Three of these barrels sit in the turning drum of a toy launcher, each guiding a soft foam missile, 12 mm across, and the spring plunger that fires it. Counting forward from the breech plate, a locating ring 14.9 across and 2 high stands on the plate, the plunger's 13.8 mm flange must be stopped at 41.3, and the drum's front disc has its inner face at 54.1 and an 18.15 mm hole that runs on to 64.3. Inside the drum there is room for 22 mm across; the spring stores about 0.06 J, the missile must stay in when the muzzle points down, and 600,000 barrels are needed a year.

The plunger needs a wider bore than the missile, and the step between them makes the stop. Behind 41.3 the bore narrows from 15.1 to 14.1, which fits over the locating ring and guides the flange. Ahead of the step it is 12.4 and opens slightly to the muzzle. Both bores widen away from the step, so two mould pins can meet there and draw out to either end. This suits a one-piece ABS moulding.

Outside, the barrel tapers from 20.6 to 19.3 and then steps down to 18 at 54.1. That shoulder rests behind the drum's disc, so disc and breech plate trap the barrel without a screw. The muzzle ends at 70.3, 6 beyond the drum's hole.

Three ribs, 1 wide, stand just ahead of the step. Each presses 0.2 into the foam, and together they keep the missile from sliding out.

CAD program (CadQuery, mm):

```python
"""Barrel, its muzzle toward +z. The breech plate's front face, from which the brief counts, lies at z = 4.7."""

import cadquery as cq

WALL = 2.2  # thickness of the drum's front disc
COLLAR_OUT = 61
MUZZLE_D = 18
MUZZLE_OUT = 75
BREECH = (2.7, 4.7)
MISSILE_D = 12
COCKED = 26
STROKE = 20
BORE, NIP = 12.4, 0.2  # three short ribs nip the foam, so that a missile stays in when the muzzle points down

DISC_IN = COLLAR_OUT - WALL

r, stop = MUZZLE_D / 2, COCKED + STROKE
barrel = (
    cq.Workplane("XZ")
    .polyline([
        (7.55, BREECH[1]),
        (r + 1.3, BREECH[1]),
        (r + 0.65, DISC_IN),
        (r, DISC_IN),
        (r - 0.2, MUZZLE_OUT),
        (BORE / 2 + 0.35, MUZZLE_OUT),
        (BORE / 2, stop),
        (7.05, stop),
    ])
    .close()
    .revolve(360, (0, 0, 0), (0, 1, 0))
)
barrel = barrel.faces(">Z").edges(cq.selectors.RadiusNthSelector(1)).fillet(1)
barrel = barrel.faces(">Z").edges(cq.selectors.RadiusNthSelector(0)).fillet(0.5)

rib = (
    cq.Workplane("XZ")
    .polyline([
        (6.6, stop),
        (MISSILE_D / 2 - NIP, stop),
        (MISSILE_D / 2 - NIP, stop + 2),
        (6.6, stop + 5),
    ])
    .close()
    .extrude(0.5, both=True)
)
for angle in (0, 120, 240):
    barrel = barrel.union(rib.rotate((0, 0, 0), (0, 0, 1), angle))

result = barrel
```
